The bed under an ironworker's punch lies across two upright frame plates and overhangs each by 115 mm. This part props the overhang from below. Dimensions in mm, measured out from the plate's outer face and down from the bed's underside.
- Two stand on each side: one level with the punch axis, one 185 behind it.
- The bed is 45 thick. A T-slot along it, 24 to 54 out, is 30 deep from the top.
- The die holder's sole is 300 wide, centred, and covers the first 65 of the overhang. With the 912 kN punch force taken as even over the sole, 198 kN falls on each overhang, centred 32.5 out. The prop at the punch axis may get all of it.
- Scale and dust, indoors.
- 1,200 a year, four per machine.

Loaded alone, with the bed's own stiffness ignored, one gusset sees 198 kN x 32.5 mm = 6.4 kN m at the frame plate. I make it 20 mm thick and 95 mm deep there: 6.4 kN m / (20 x 95² / 6) = 213 N/mm². That is high, but it stays under the 225 N/mm² at which 20 mm S235 yields. Shear does not: on so short a lever it peaks at 1.5 x 198 kN / (20 x 95) = 156 N/mm² at mid-depth, and the steel yields in shear at 225 / √3 = 130. So the gusset can't carry this load without the bed. At the frame plate the bed is still its full 45 thick. Counting only the 20 mm strip of it that is welded on over the gusset, the section is 140 deep: shear falls to 1.5 x 198 kN / (20 x 140) = 106 N/mm², and bending to 6.4 kN m / (20 x 140² / 6) = 98 N/mm². Where the T-slot starts, 24 out, the gusset is 81 deep and only 125 kN lies beyond, so even alone it sees 1.5 x 125 kN / (20 x 81) = 116 N/mm² of shear.

It reaches 105 mm out. The T-slot leaves only 15 mm of bed between 24 and 54 mm, so a prop that ended before the slot would leave the weak strip hanging. The last 10 mm under the bed's edge stay free for the weld round the end.

From the root the lower edge slopes up, since the bending falls off outward. Both tips are cut blunt, 8 mm wide, because a sharp point would melt away in welding. The shape is laser cut from plate and welded to bed and frame.

CAD program (OpenSCAD, mm):

```openscad
// Bed gusset.

$fn = 96;

// Extrudes an outline in y and z.
module along_x(corners, x0, x1) {
    translate([x0, 0, 0])
        rotate([90, 0, 90])
            linear_extrude(height = x1 - x0)
                polygon(corners);
}

module gusset() {
    along_x([[0, 0], [105, 0], [105, -8], [8, -95], [0, -95]], -10, 10);
}

gusset();
```
